- Rotating outer column of a radial drill: the arm slides on it, and it swings round a fixed post.
- Heights in mm above the fixed clamp seat; the sleeve hangs 0.15 above that.
- Bearings on the post: 61836 (225 outside) at 14 to 36, axially free; 51120 (135 outside), pushing up at 1,059 with 12.6 kN; 6020 (150 outside) standing at 1,079.
- Disc springs, 200 across, lie inside at 1,008 to 1,031.
- A V-grooved ring clamps the foot: 310 across, flank 20 degrees from level, starting at 14.
- Arm collar: bore 240 H7, travelling between 75 and 1,141. Its key, 16 wide and 40 long, moves from 275 to 866, 125 degrees round from the arm.
- Cap on top at 1,169: recess 240, six M12 on a 196 circle, the first 30 degrees round from the arm.
- Load: 8 kN at 1,175 from the axis, 9.4 kN m; torque 250 N m.
- Chips, coolant; oiled every shift. 300 yearly.

Arm, bearings and clamp all take their line from this tube, so flange, wall and bearing web are one casting in GJL-300. Grey iron also slides well on the oiled iron collar. It is stress-relieved, turned and bored, and the column is ground to 239.95 mm.

The 210 mm bore passes the disc springs with 5 mm all round and leaves a 15 mm wall. With the keyway cut, the section modulus is about 550,000 mm³: 9.4 kN m / 550,000 mm³ = 17 N/mm². The keyway is 6 mm deep and 647 mm long, so its straight part covers the key's whole travel.

Near the top a web stands between two bearings: the thrust bearing lifts it from below, and the 6020 sits on it under a snap ring. The thrust bearing's balls run on a circle of about 117.5 mm, and a web bored to 120 mm would leave the middle of their track about 1 mm beyond its edge. So the web's bore is 112 mm: it reaches almost 3 mm inside that circle, and still clears the 100 mm post by 6 mm all round. At the foot the seat is 225.03 mm wide and runs 2 mm past the bearing, so that ring can float. A grease hole enters just above it. The conical flange lets the clamp ring draw the sleeve down.

CAD program (OpenSCAD, mm):

```openscad
// Column sleeve. z = 0 is the clamp seat; x points to the keyway, 125 degrees round from the arm.

$fn = 96;
TURNED_FN = 360;
eps = 0.01;

RUN = 0.05;
SLIP = 0.03;
PRESS = 0.02;
CORE_R = 6;
PITCH = 1.75;  // M12
// bearings: bore, outside diameter, width
BEARING_6020 = [100, 150, 24];
BEARING_61836 = [180, 225, 22];
BEARING_51120 = [100, 135, 25];
BORE_CLIP = [153.2, 2.5, 4];  // snap ring SB: groove, thickness, width
NIPPLE = 6;  // DIN 71412 M6
OIL_HOLE = 3;
BASE_H = 160;
FOOT_BEARING_Z = 480;
POST_THRUST_Z = 1500;
TOP_BEARING_Z = 1545;
FLANGE_GAP = 0.15;
FOOT_FLOAT = 2;
RING_Z = 626;
NECK_D = 280;
STEP_H = 59;
VEE_D = 310;
VEE_TIP = 14;
VEE_ANGLE = 20;
COLUMN_D = 240;
COLUMN_BORE = 210;
CAP_Z = 1783;
CAP_RECESS = 12;
GUIDE_ANGLE = 125;
GUIDE_Z = 200;
GUIDE_DEPTH = 6;
GUIDE_W = 16;
SLEEVE_THROAT = 112;  // the web backs the thrust bearing's balls, which run on 117.5
SLEEVE_TOP = CAP_Z + CAP_RECESS - RING_Z;
SLEEVE_NIPPLE = [NECK_D / 2, 0, 43];
CAP_FLOOR = 40;
CAP_SINK = 13;
CAP_SEAL_T = 1.5;
CAP_SCREW_D = 12;
CAP_SCREW_LENGTH = 35;
CAP_SCREW_CIRCLE = 196;
CAP_SCREW_COUNT = 6;
CAP_SCREW_START = 30;
ARM_Z = 920;
COLLAR_H = 475;
WIPER_H = 16;
GUIDE_PLUG = 40;
LIFT_RANGE = [RING_Z + STEP_H + WIPER_H - ARM_Z, CAP_Z - ARM_Z - COLLAR_H - WIPER_H];

function reversed(points) = [for (i = [len(points) - 1 : -1 : 0]) points[i]];

// A body of revolution about z from (diameter, z) corners.
module revolved(profile) {
    rotate_extrude($fn = TURNED_FN)
        polygon([for (p = profile) [p[0] / 2, p[1]]]);
}

// A cylinder from z0 to z1.
module bore(d, z0, z1) {
    translate([0, 0, z0])
        cylinder(d = d, h = z1 - z0);
}

module nipple_hole(depth) {
    bore(NIPPLE, -9, eps);
    bore(OIL_HOLE, -depth, eps);
}

// Threads for the cap's screws, so many pitches deeper than their tips.
module tapped(past = 3) {
    for (k = [0 : CAP_SCREW_COUNT - 1])
        rotate([0, 0, CAP_SCREW_START + 360 * k / CAP_SCREW_COUNT])
            translate([CAP_SCREW_CIRCLE / 2, 0, CAP_FLOOR - CAP_SINK + CAP_SEAL_T])
                bore(CAP_SCREW_D, -CAP_SCREW_LENGTH - past * PITCH, 0);
}

// A round-ended slot along y, from its floor outward.
module slot(width, length, depth) {
    linear_extrude(depth + eps)
        hull()
            for (side = [-1, 1])
                translate([0, side * (length - width) / 2])
                    circle(d = width);
}

// Height of the conical flank above the clamp seat, at that diameter.
function vee(d) = VEE_TIP + (VEE_D - d) / 2 * tan(VEE_ANGLE);

column = COLUMN_D - RUN;
sleeve_outside = [
    [VEE_D - 2, FLANGE_GAP], [VEE_D, FLANGE_GAP + 1], [VEE_D, VEE_TIP],
    [NECK_D, vee(NECK_D)], [NECK_D, STEP_H - 6], [NECK_D - 12, STEP_H],
    [COLUMN_D - 1, STEP_H], [COLUMN_D - 1, STEP_H + 4], [column, STEP_H + 4],  // the grinding wheel's run-out
    [column, SLEEVE_TOP - 2], [column - 4, SLEEVE_TOP]
];

// The bored ends, each from below: the seat in which the foot bearing floats; seats of the thrust and top bearings
foot_z = BASE_H - RING_Z + FOOT_BEARING_Z;
shelf = BASE_H - RING_Z + POST_THRUST_Z + BEARING_51120[2];
top_z = BASE_H - RING_Z + TOP_BEARING_Z;
low = BEARING_61836[1];
low_w = BEARING_61836[2];
high = BEARING_6020[1];
high_w = BEARING_6020[2];
thrust = BEARING_51120[1] - PRESS;

function groove(d, z) =
    let (bottom = BORE_CLIP[0], width = BORE_CLIP[1])
    [[d - PRESS, z], [bottom, z], [bottom, z + width + 0.15], [d - PRESS, z + width + 0.15]];

foot = [
    [low + 2, FLANGE_GAP], [low + SLIP, 2],
    [low + SLIP, foot_z + low_w + FOOT_FLOAT], [COLUMN_BORE, foot_z + low_w + FOOT_FLOAT]
];
top = concat(
    [[thrust, shelf - 8], [thrust, shelf], [SLEEVE_THROAT, shelf], [SLEEVE_THROAT, top_z - 2],
     [high - 10, top_z - 2], [high - 10, top_z], [high - PRESS, top_z]],
    groove(high, top_z + high_w),
    [[high - PRESS, top_z + 36], [high + 2, top_z + 40], [high + 2, SLEEVE_TOP]]
);

// The keyway for the arm's guide key: its length and its middle.
length = LIFT_RANGE[1] - LIFT_RANGE[0] + GUIDE_PLUG + GUIDE_W;
middle = ARM_Z + GUIDE_Z + (LIFT_RANGE[0] + LIFT_RANGE[1]) / 2 - RING_Z;

// The cored bore's ceiling, rounded into its wall.
ceiling_r = 2 * CORE_R;
ceiling = [for (a = [90 : -3 : 0])
    [COLUMN_BORE - 2 * ceiling_r * (1 - cos(a)), top[0][1] - ceiling_r * (1 - sin(a))]];

difference() {
    revolved(concat(sleeve_outside, reversed(top), ceiling, reversed(foot)));

    translate([COLUMN_D / 2 - GUIDE_DEPTH, 0, middle])
        rotate([90, 0, 90])
            slot(GUIDE_W, length, GUIDE_DEPTH);

    translate(SLEEVE_NIPPLE)
        rotate([90, 0, 90])
            nipple_hole((NECK_D - COLUMN_BORE) / 2 + 1);

    translate([0, 0, CAP_Z - RING_Z])
        rotate([0, 0, -GUIDE_ANGLE])
            tapped();
}
```
